Inside an outdoor resistor cabinet, one conductor joins the entrance bushing's stud to the first resistor element. It carries 10 A at 1,390 V to earth for as long as a fault lasts.

Datum: the element's M6 bolt, at its seat. x runs right, y to the front, z up.
- The element's seat faces down. Its terminal ear reaches 8 mm forward of the bolt and rises from the seat.
- The stud is M12, at x 256.7, y 50.9, z 14.5 mm. Its seat also faces down, tilted by 1° with the roof.
- The element's bolt may lie 6 mm off in x and 2 mm off in y, because ceramics vary in firing.
- Earthed metal lies 122 mm in front of the stud and 108 mm above its seat; keep 90 mm from it.
- The only mechanical load is its own weight, in hot air.
- 300 a year.

Ten amperes is little for a bar this short, so hot strength and clean contacts count for more than conductivity. Bare 304 strip, 1.52 mm thick, loses under 1 W: 320 mm / 30 mm² × 0.72 × 10⁻³ ohm mm × 10². Copper would gain nothing useful and would oxidise in the heat.

The blank is an L, laser-cut, brushed and bent twice into a step. The short leg is 20 mm wide. It runs forward under the element's nut, turns up 21 mm in front of the bolt, which leaves 12 mm to the ear, and reaches the stud's level. The long arm then runs sideways to the stud, and its seat follows the 1° tilt.

The arm is 28 mm wide, so 7 mm of metal remains on each side of the M12 slot. Its front edge stays 108 mm from the earthed metal ahead.

The two slots lie crosswise. The one at the stud gives 6.5 mm each way in x, and the one at the element 2 mm each way in y.

The part in FreeCAD (millimetres):

```python
"""Neutral bar, built upside down: the origin is the element's bolt at its seat, x runs right and y to the front, but z runs down."""

import FreeCAD as App
import Part
from FreeCAD import Vector
from math import atan2, copysign, degrees, radians, tan

LIGHT = 1.52
BEND_R = 2.5
CLEAR = {3: 3.2, 6: 7, 10: 11, 12: 13.5}  # hole for each bolt size
HEX = {6: (10, 4, 5.2), 10: (16, 6.4, 8.4), 12: (18, 7.5, 10.8)}  # flats, head, nut
WASHER = {6: (6.4, 12, 1.6), 10: (10.5, 20, 2), 12: (13, 24, 2.5)}
WELD_NUT = (10, 10, 5)
THIN_NUT = 5
MICA_T = 1
HEIGHT = 820
ROOF_W = 914
FALL = 1
RISE = tan(radians(FALL))
RIDGE_Z = HEIGHT + RISE * ROOF_W / 2
FLOOR_Z = 254
RAIL_YS = (-130, 245)
POST_H = 76
INSERT_T = 3
POST_TOP = FLOOR_Z + POST_H + 2 * INSERT_T
COLUMNS, TIERS, PITCH, TIER_PITCH = 5, 3, 128, 146
CORE_L = 576
TURNS = 75
LEAD = 7
BAND_T = 1.21
BAND_LAND = 8
EAR_GAP = 5
EAR_W = 20
EAR_BOLT = 53
BAND_Z = (TURNS / 2 - 1) * LEAD
LINK_Z, LINK_RISE, LINK_SLOT = BAND_Z + BAND_LAND + EAR_W / 2, EAR_GAP / 2 + BAND_T + WELD_NUT[2], (10, CLEAR[6])
END_L = 34
ROD_SPRING = (2.5, 16, 37, 26)  # 275 N cold, 170 N when the hot rod has outgrown the ceramics by 3.6
STACK = CORE_L / 2 + END_L + MICA_T + WASHER[10][2]
TAKE_UP = 6  # free thread behind the spring's nut, for a core's length as fired
FRAME_X = STACK + (HEX[10][2] + ROD_SPRING[3] + 2 * THIN_NUT + TAKE_UP) / 2
FRAME_H = 380
BANK_X, BANK_Y, BANK_Z = FRAME_X - HEX[10][2] - STACK, sum(RAIL_YS) / 2, POST_TOP + FRAME_H / 2
SERIES = [(-1, TIERS - 1), *[(c, t) for t in reversed(range(TIERS)) for c in range(COLUMNS)[::(-1)**t]], (COLUMNS - 1, -1)]
BAR_STEP, BAR_W, BAR_SLOT = 21, 28, 25
BUSHING_Y = -305
SHANK_L = 125
CUSHION_T = 1
DISC_STACK = (12.2, 25, 6.6)  # four DIN 2093 A25 in series, 8.2 free: 2.8 kN
X, Z = Vector(1, 0, 0), Vector(0, 0, 1)


def pos(x=0, y=0, z=0):
    return App.Placement(Vector(x, y, z), App.Rotation())


def rot(axis, angle):
    return App.Placement(Vector(0, 0, 0), App.Rotation(axis, angle))


def bent_line(points):
    """Edges through a start, three points for each bend, and an end."""
    edges = []
    for i in range(0, len(points), 3):
        edges.append(Part.LineSegment(points[i], points[i + 1]).toShape())
        if i + 3 < len(points):
            edges.append(Part.Arc(*points[i + 1:i + 4]).toShape())
    return edges


def strip(line, width=EAR_W, t=LIGHT, radius=BEND_R):
    """A bent strip whose middle runs through these (y, z)."""
    points = [Vector(-width / 2, y, z) for y, z in line]
    runs = [(b - a).normalize() for a, b in zip(points, points[1:])]
    normals = [X.cross(run) for run in runs]
    r = radius + t / 2
    sides = []
    for side in (-t / 2, t / 2):
        path = [points[0] + normals[0] * side]
        for corner, u, v, m, n in zip(points[1:], runs, runs[1:], normals, normals[1:]):
            setback = r * tan(u.getAngle(v) / 2)
            turn = copysign(r, v.dot(m))
            centre = corner - u * setback + m * turn
            path.append(corner - u * setback + m * side)
            path.append(centre + (m + n).normalize() * (side - turn))
            path.append(corner + v * setback + n * side)
        path.append(points[-1] + normals[-1] * side)
        sides.append(path)
    there, back = sides[0], sides[1][::-1]
    outline = Part.Wire([
        *bent_line(there),
        Part.LineSegment(there[-1], back[0]).toShape(),
        *bent_line(back),
        Part.LineSegment(back[-1], there[0]).toShape(),
    ])
    return Part.Face(outline).extrude(Vector(width, 0, 0))


def slot(length, width, t=LIGHT):
    """A slot's solid along x, standing on z = 0."""
    x, r = (length - width) / 2, width / 2
    outline = Part.Wire([
        Part.LineSegment(Vector(-x, -r, 0), Vector(x, -r, 0)).toShape(),
        Part.Arc(Vector(x, -r, 0), Vector(x + r, 0, 0), Vector(x, r, 0)).toShape(),
        Part.LineSegment(Vector(x, r, 0), Vector(-x, r, 0)).toShape(),
        Part.Arc(Vector(-x, r, 0), Vector(-x - r, 0, 0), Vector(-x, -r, 0)).toShape(),
    ])
    return Part.Face(outline).extrude(Vector(0, 0, t))


def neutral_arm():
    """Where the neutral bar's arm starts, seen from its bolt on the bank, and how far it runs to the bushing's stud."""
    stud = BAR_SEATS[0].inverse() * STUD_SEAT
    return pos(x=-stud.Base.x) * stud, stud.Base.x


def neutral_line():
    end = (neutral_arm()[0] * pos(z=LIGHT / 2)).Base
    return [(-EAR_W / 2, LIGHT / 2), (BAR_STEP, LIGHT / 2), (BAR_STEP, end.z - RISE * (end.y - BAR_STEP)), (end.y, end.z)]


def arm():
    reach = neutral_arm()[1]
    plate = Part.makeBox(reach + BAR_SLOT / 2 + EAR_W, BAR_W, LIGHT, Vector(-EAR_W / 2, -BAR_W / 2, 0))
    corners = [e for e in plate.Edges if abs(e.Length - LIGHT) < 1e-6]
    plate = plate.makeFillet(2, corners)
    return plate.cut(slot(BAR_SLOT, CLEAR[12]).translated(Vector(reach, 0, 0)))


SLOPE = pos(z=RIDGE_Z) * rot(X, FALL)
BANK = pos(0, BANK_Y, BANK_Z) * rot(Vector(1, 1, 1), 120)  # x along Y, y along Z, z along X
CELLS = [BANK * pos((c - (COLUMNS - 1) / 2) * PITCH, (t - (TIERS - 1) / 2) * TIER_PITCH, BANK_X) for c, t in SERIES]
ELEMENTS = CELLS[1:-1]


def facing(k, other):
    """Element k with x toward its neighbour in the series, and z toward the end where they are linked."""
    angle = degrees(atan2(SERIES[other][1] - SERIES[k][1], SERIES[other][0] - SERIES[k][0]))
    return CELLS[k] * rot(Z, angle) * rot(X, 180 * max(k, other))


PAIRS = [(k, k + step * (-1)**k) for k in range(1, len(ELEMENTS) + 1) for step in (-1, 1)]
EARS = [facing(k, other) * pos(EAR_BOLT, 0, LINK_Z) * rot(X, 90 * (k - other)) for k, other in PAIRS]
LINK_SEAT = pos(z=LINK_RISE)
NEUTRAL_EAR, GROUND_EAR = 1, len(EARS) - 2
BAR_SEATS = [EARS[k] * LINK_SEAT * rot(Z, -90) for k in (NEUTRAL_EAR, GROUND_EAR)]
BUSHING = SLOPE * pos(0, BUSHING_Y, CUSHION_T)
TAIL = BUSHING * rot(X, 180) * pos(z=SHANK_L)
STUD_SEAT = TAIL * pos(z=MICA_T + WASHER[12][2] + DISC_STACK[2] + HEX[12][2])

bar = strip(neutral_line())
bar = bar.fuse(arm().transformed(neutral_arm()[0].toMatrix())).removeSplitter()
bar = bar.cut(slot(*LINK_SLOT).rotated(Vector(0, 0, 0), Z, 90))

result = bar
Part.show(result)
```
